- Passes the shaking of a small vibration motor to a pleated air filter, to knock the dust off.
- Datum: middle of the filter's top frame face. x runs along the filter, y across, z up.
- Pleat tips: at z -8, inside a frame opening of 470 x 152.
- Four rubber mounts with M6 threads, tops at z 25, at x ±214 and y ±23. They stand on clamp plates that begin at x ±200, 5 thick.
- Motor: 1.1 kg, 100 N at 3,000 rpm. Its foot is 100 x 36, with two M5 holes at x 88 and 172, y -20.
- The filter's clean air rises past this part to a fan.
- Dry inside, some damp. 300 a year.

The part must be stiff, reach down to the pleats and leave the air a way up. A folded channel does all three: 3 mm S235, 90 mm wide over its flanges, with the flanges pointing down and their edges 0.3 mm above the tips.

With the motor it weighs about 2.4 kg. Swinging freely, 100 N at 50 Hz moves that by 100/(2.4 × 98,700) = 0.4 mm each way at the centre of mass, already more than the gap. But the motor pushes 65 mm to one side of that centre, so the part rocks too. With a moment of inertia of 0.031 kg m² it turns by 100 × 0.065/(0.031 × 98,700) = 0.002 rad: the flanges move 0.7 mm at the motor's end, but less than the gap over the far half. The mounts' springiness should add to it, which needs a trial, at the far end above all.

The flanges are 390 mm long, so they end 5 mm short of the clamp plates. Only the flat top runs on, as a 70 mm wide tongue at each end, to the mounts. Four 50 mm holes beside the motor let air through.

It is one laser-cut blank with two bends, zinc plated. Stamping would want a tool that 300 a year can't repay.

The model, in CadQuery:

```python
"""Shaker plate. The brief's datum lies at (0, 295, 579) here; the axes run the same way."""

import cadquery as cq

CLEAR = {3: 3.4, 4: 4.5, 5: 5.5, 6: 6.6, 8: 9, 10: 11}  # clearance holes, ISO 273


def grid(us, vs):
    return [(u, v) for u in us for v in vs]


SMALL_BOLTS = [(-42, 0), (42, 0)]
SHELF_Z, FILTER_Y, FILTER_H = 460, 295, 119  # with its own gasket squeezed by 1
FILTER_Z = SHELF_Z + FILTER_H
PLEAT_Z = FILTER_Z - 8
MOUNTS, MOUNT_H, FILTER_CLAMP_T = grid((-214, 214), (FILTER_Y - 23, FILTER_Y + 23)), 20, 5
SHAKER_AT = (130, FILTER_Y - 20, FILTER_Z + FILTER_CLAMP_T + MOUNT_H + 3)

x, y, z = SHAKER_AT
T = 3
SKIRT_Z = PLEAT_Z + 0.3

inside = (
    cq.Workplane("XY", origin=(0, FILTER_Y, SKIRT_Z))
    .box(390, 90 - 2 * T, z - T - SKIRT_Z, centered=(True, True, False))
    .edges("|X and >Z")
    .fillet(3)
)
channel = (
    cq.Workplane("XY", origin=(0, FILTER_Y, SKIRT_Z))
    .box(390, 90, z - SKIRT_Z, centered=(True, True, False))
    .edges("|X and >Z")
    .fillet(3 + T)
    .cut(inside)
)
flange = (
    cq.Workplane("XY", origin=(0, FILTER_Y, z - T))
    .box(454, 70, T, centered=(True, True, False))
    .edges("|Z")
    .fillet(6)
)

plate = (
    channel.union(flange)
    .faces(">Z")
    .workplane(origin=(0, 0, z))
    .pushPoints(MOUNTS)
    .hole(CLEAR[6])
    .pushPoints([(x + u, y + v) for u, v in SMALL_BOLTS])
    .hole(CLEAR[5])
    .pushPoints([(u, FILTER_Y) for u in range(-160, 30, 62)])
    .hole(50)
)

result = plate
```
